Design the right wall of a robot arm's turret. The datum is where the turning axis crosses the turret's lower edge; a fixed plate lies 2.5 mm below.

- Shoulder servo: shaft 17.5 mm ahead, 31 up. The 23 x 12 mm body lies level, its middle 5.5 behind the shaft, with tabs on the outer face. A collar holds them by M3 screws 11 below and 9.5 above the body's middle. Stall torque is 0.16 N m.
- Floor: two tabs, 9 x 3 mm, centred 13.5 ahead and 13.5 behind, 5 up.
- Two 3 mm cross struts, centred 27.5 ahead and 22 behind. Each has 4 mm high tabs at 4 and 16 up, and an M3 screw between them at 10 up.
- A levelling link swings on the outer face about an M3 screw, 20 behind and 46 up, and pulls with up to 2 N.

Pupils assemble it indoors. 3,000 a year, without tooling.

Every interface lies in one plane, so the wall is a single laser-cut piece of 3 mm acrylic. Its main outline runs from 31.5 mm ahead to 26 mm behind and is 44 mm high, which leaves 4 mm beyond the centre of each strut screw.

The link's pivot stands above that outline, so an ear rises to 52 mm. Its screw cuts a thread in a 2.6 mm hole and tends to wedge the acrylic apart. The ear therefore leaves 6 mm above the hole's centre and 4.7 mm to the rear edge. The upper corners have 4 mm radii, including the inner one where the ear begins.

Slots are 0.3 mm larger than the tabs, and the strut screws pass through 3.3 mm holes. The servo window has 0.4 mm of play. The upper collar hole is the weak spot: its centre is 3.3 mm from the window and 3.5 mm from the top edge, so that screw is only nipped up.

CAD program (OpenSCAD, mm):

```openscad
// Right side plate.

$fn = 96;

T = 3;
PLAY = 0.3;  // in slots and screw holes: takes the sheet's tolerance and the cut's 0.1
M3 = 3;
CLEAR = M3 + PLAY;
PILOT = 2.6;  // a plain M3 screw cuts its own shallow thread, whose friction locks it
PILOT_EDGE = 2 * M3;  // from a pilot's centre to the edge, where there is room: the screw wedges the acrylic apart
CORNER_R = 4;
SMALL_R = 1.5;
SERVO_L = 23;
SERVO_W = 12;
SERVO_PLAY = 0.4;  // in its window
SERVO_MID = (SERVO_L - SERVO_W) / 2;  // from the shaft to the middle of the case
HORN_SEAT = 12;
TOP_SCREW = 9.5;  // from a side servo's middle to its collar's upper screw
COLLAR_SCREW = 11;  // the others keep over 1.5 d from the window; further out they would bend the collar
SIDE_SCREWS = [-COLLAR_SCREW, TOP_SCREW];
TURRET_FRONT = -31.5;
TURRET_REAR = 26;
TURRET_LIFT = 5.5;
TURRET_H = 44;
FLOOR_TOP = HORN_SEAT - TURRET_LIFT;
FLOOR_TAB_Y = 13.5;
FLOOR_TAB = 9;
STRUT_Y = [-27.5, 22];  // the rear strut is the front one's twin
STRUT_SCREW = 10;
STRUT_TAB = 4;
STRUT_TAB_PITCH = 12;
SHOULDER = [-17.5, 31];
EAR_SHOULDER = 43;
EAR_RISE = PILOT_EDGE;  // from the ear's hole to its top
REAR_OFFSET = [37.5, 15];  // from the shoulder to the ear's hole

ear = SHOULDER + REAR_OFFSET;
top = ear.y + EAR_RISE;
servo_x = SHOULDER.x + SERVO_MID;

// Corners of the outline, counterclockwise: [point, fillet radius]
corners = [
    [[TURRET_FRONT, 0], SMALL_R],
    [[TURRET_REAR, 0], SMALL_R],
    [[TURRET_REAR, EAR_SHOULDER], CORNER_R],
    [[ear.x + EAR_RISE / 2, top], CORNER_R],
    [[ear.x - EAR_RISE, top], CORNER_R],
    [[ear.x - 2 * EAR_RISE, TURRET_H], CORNER_R],
    [[TURRET_FRONT, TURRET_H], CORNER_R],
];

function unit(v) = v / norm(v);

// Arc of radius r that rounds corner p between its neighbours a and b
function fillet_arc(a, p, b, r) =
    let (
        u = unit(a - p),
        v = unit(b - p),
        half = acos(u * v) / 2,
        centre = p + unit(u + v) * r / sin(half),
        middle = atan2(p.y - centre.y, p.x - centre.x),
        sweep = sign(cross(p - a, b - p)) * (180 - 2 * half),
        steps = ceil($fn * abs(sweep) / 360)
    )
    [for (i = [0 : steps])
        let (angle = middle + sweep * (i / steps - 0.5))
        centre + r * [cos(angle), sin(angle)]];

module outline() {
    n = len(corners);
    polygon([
        for (i = [0 : n - 1])
            each fillet_arc(
                corners[(i + n - 1) % n][0],
                corners[i][0],
                corners[(i + 1) % n][0],
                corners[i][1]
            )
    ]);
}

linear_extrude(T)
difference() {
    outline();

    // Window and collar pilots for the servo whose shaft stands at the shoulder
    translate([servo_x, SHOULDER.y])
        square([SERVO_L + SERVO_PLAY, SERVO_W + SERVO_PLAY], center = true);
    for (y = SIDE_SCREWS)
        translate([servo_x, SHOULDER.y + y])
            circle(d = PILOT);

    // Slots that take the floor's tabs
    for (y = [-FLOOR_TAB_Y, FLOOR_TAB_Y])
        translate([y, FLOOR_TOP - T / 2])
            square([FLOOR_TAB + PLAY, T + PLAY], center = true);

    // Screw holes and tab slots of the struts
    for (y = STRUT_Y) {
        translate([y, STRUT_SCREW])
            circle(d = CLEAR);
        for (sign = [-1, 1])
            translate([y, STRUT_SCREW + sign * STRUT_TAB_PITCH / 2])
                square([T + PLAY, STRUT_TAB + PLAY], center = true);
    }

    // The ear's pilot
    translate(ear)
        circle(d = PILOT);
}
```
